- Forms the threaded end of an adjustable link that holds a screed's head upright.
- The link's tube is 25 mm outside and 20 mm inside. Its end lies 54 mm from the centre of the joint's eye.
- A bought rod end screws in: M16 left-hand, its stud ending 66 mm from the eye's centre, threaded over the last 40 mm. An 8 mm jam nut locks it.
- The tube's far end has a right-hand thread, so that turning the tube sets the head's angle.
- Load: 0.9 kN push or pull along the link, with vibration.
- Outdoors, in slurry.
- 200 a year.

The tube's 2.5 mm wall cannot carry an M16 thread in its 20 mm bore, so the thread needs a body of its own, welded to the tube. S235 bar welds well and is turned in one piece.

A 19.8 mm spigot, 20 mm long, slips into the tube and centres the thread. A 25 mm collar, 12 mm long, stays outside, flush with the tube, and gives the weld a full edge. The weld rings the engaged thread, 12 mm from its mouth, and can draw it tight, so an M16 left-hand tap is run through after welding.

With the jam nut in place, about 24 mm of the stud is engaged, one and a half diameters. The spigot's wall outside the thread is 1.9 mm; 900 N on its 107 mm² is 8 MPa.

The thread goes right through all 32 mm, so the stud can be screwed further in. Together with the far end, each turn of the tube changes the link by 4 mm.

CAD program (CadQuery, mm):

```python
"""Left hand insert. z runs into the tube from the collar's outer face, which lies 42 mm from the eye's centre."""

import cadquery as cq

LEAD_IN = 0.5
WELD_GAP = 0.2
TOP_TUBE_D = 25
TOP_TUBE_WALL = 2.5
INSERT_COLLAR = 12
INSERT_L = 32
BORE_D = 16

collar, spigot = TOP_TUBE_D / 2, TOP_TUBE_D / 2 - TOP_TUBE_WALL - WELD_GAP / 2

result = (
    cq.Workplane("XY")
    .circle(collar)
    .extrude(INSERT_COLLAR)
    .faces("<Z")
    .chamfer(LEAD_IN)
    .faces(">Z")
    .workplane()
    .circle(spigot)
    .extrude(INSERT_L - INSERT_COLLAR)
    .faces(">Z")
    .chamfer(LEAD_IN)
    .faces(">Z")
    .workplane()
    .hole(BORE_D)
)
```
